This housing holds a servo motor in line with a ball screw and passes the leg's thrust by it. Heights are from its lower face.

Six posts, 12 mm in diameter, stand against that face on a 96 mm circle, with M8 studs 13 mm long. Six M8 tie rods enter the upper face 14 mm deep, at the same places. The motor comes from below and its mounting face lies at 39 mm. Its flange is 60 mm square with 6 mm corner radii, 7 mm thick, with four 5.5 mm holes on a 70 mm circle and a 50 mm spigot 3 mm high. At 49 mm the screw's bearing housing sits on top, 112 mm across, with a 49.95 mm spigot 3 mm deep.

Motor and screw must line up closely. Thrust is 6,780 N at most, 1,130 N for each post. Indoors; 300 a year. We have no casting tools.

Everything here is round about one axis, so I turn it from 6061-T6 bar, 112 mm across and 49 mm long, and drill it. Black anodising finishes it.

Alignment comes from a single 50 mm bore through the web: the motor's spigot enters from below and the bearing housing's from above.

The motor's corners lie on a 79.9 mm circle. A turned pocket of 81 mm clears them and saves milling a square one. It is 39 mm deep and leaves a 10 mm web with four M5 threads. M5 × 16 screws through the 7 mm flange engage 9 mm.

The wall round the pocket is 15.5 mm thick and carries the M8 threads, with 3.5 mm of metal inside them and 4 mm outside. Posts and tie rods share the same six lines, so the thrust runs straight through. Threads are 16 mm deep from each face and the holes are blind, so the two ends never meet.

The part in build123d (millimetres):

```python
"""Motor housing."""

import math
from build123d import *

FOOT_M = 24
FOOT_PITCH = 2
LEAD_IN = 0.5
MOTOR_AT = 174
HOUSING_AT = 223
MOUNT_L = HOUSING_AT - MOTOR_AT
LEG_D, LEG_EDGE = 112, 1.5
TIE_PCD = 96
TIE_COUNT = 6
TIE_FIRST = 30
TIE_M = 8
TIE_TAP, TIE_DRILL = 16, 20  # in both faces of the motor housing, for posts and tie rods
MOTOR_PILOT = 50
MOTOR_PCD = 70
MOTOR_M, MOTOR_POCKET_D, MOTOR_SUNK = 5, 81, 39  # the motor's flange sits deep in its housing
PORT_M = 10
PORT_PITCH = 1
ROD_M = 22
ROD_PITCH = 1.5
TAP_DRILL = {4: 3.3, 5: 4.2, 6: 5, 8: 6.8, PORT_M: PORT_M - PORT_PITCH, ROD_M: ROD_M - ROD_PITCH, FOOT_M: FOOT_M - FOOT_PITCH}
UP, DOWN = (Align.CENTER, Align.CENTER, Align.MIN), (Align.CENTER, Align.CENTER, Align.MAX)
CUT = Mode.SUBTRACT


def about(bearing, x, y=0, z=0):
    """A point turned about the upright axis."""
    return Vector(x, y, z).rotate(Axis.Z, bearing)


def flat(point):
    return point.X, point.Y


def circle_of(diameter, angles):
    return [flat(about(angle, diameter / 2)) for angle in angles]


TIES = circle_of(TIE_PCD, range(TIE_FIRST, 360, 360 // TIE_COUNT))
MOTOR_SCREWS = circle_of(MOTOR_PCD, range(45, 360, 90))


def boss(d, z0, z1, mode=Mode.ADD):
    with Locations((0, 0, z0)):
        Cylinder(d / 2, z1 - z0, align=UP, mode=mode)


def bore(d, z0, z1):
    boss(d, z0, z1, CUT)


def section(*points):
    """Half a section through the z axis, from diameters and heights."""
    with BuildSketch(Plane.XZ) as half:
        Polygon(*[(d / 2, z) for d, z in points], align=None)
    return half.sketch


def ring(inner, outer, z0, z1, mode=Mode.ADD):
    revolve(section((inner, z0), (outer, z0), (outer, z1), (inner, z1)), Axis.Z, mode=mode)


def rims(part, *which):
    """The round edges about the z axis that have these diameters and heights."""
    return [edge for edge in part.edges().filter_by(GeomType.CIRCLE) for d, z in which
            if abs(edge.radius - d / 2) < 1e-4 and (edge.arc_center - Vector(0, 0, z)).length < 1e-4]


def holes(d, places, plane=Plane.XY):
    with Locations(plane), Locations(*places):
        Hole(d / 2)


def blind_taps(m, places, plane, tapped, drilled):
    """Tapped holes into the face whose outside is the plane's +z."""
    core = TAP_DRILL[m] / 2
    with Locations(plane), Locations(*places):
        Cylinder(m / 2, tapped, align=DOWN, mode=CUT)
        Cylinder(core, drilled, align=DOWN, mode=CUT)
        with Locations((0, 0, -drilled)):
            Cone(0, core, core * math.tan(math.radians(20)), align=DOWN, mode=CUT)


def underside(z):
    return Plane((0, 0, z), x_dir=(1, 0, 0), z_dir=(0, 0, -1))


with BuildPart() as housing:
    ring(MOTOR_PILOT, LEG_D, 0, MOUNT_L)
    bore(MOTOR_POCKET_D, 0, MOTOR_SUNK)
    chamfer(rims(housing, (LEG_D, 0), (LEG_D, MOUNT_L)), LEG_EDGE)
    chamfer(rims(housing, (MOTOR_POCKET_D, 0), (MOTOR_PILOT, MOTOR_SUNK), (MOTOR_PILOT, MOUNT_L)), LEAD_IN)
    for face in (underside(0), Plane.XY.offset(MOUNT_L)):
        blind_taps(TIE_M, TIES, face, TIE_TAP, TIE_DRILL)
    holes(MOTOR_M, MOTOR_SCREWS)

result = housing.part
```
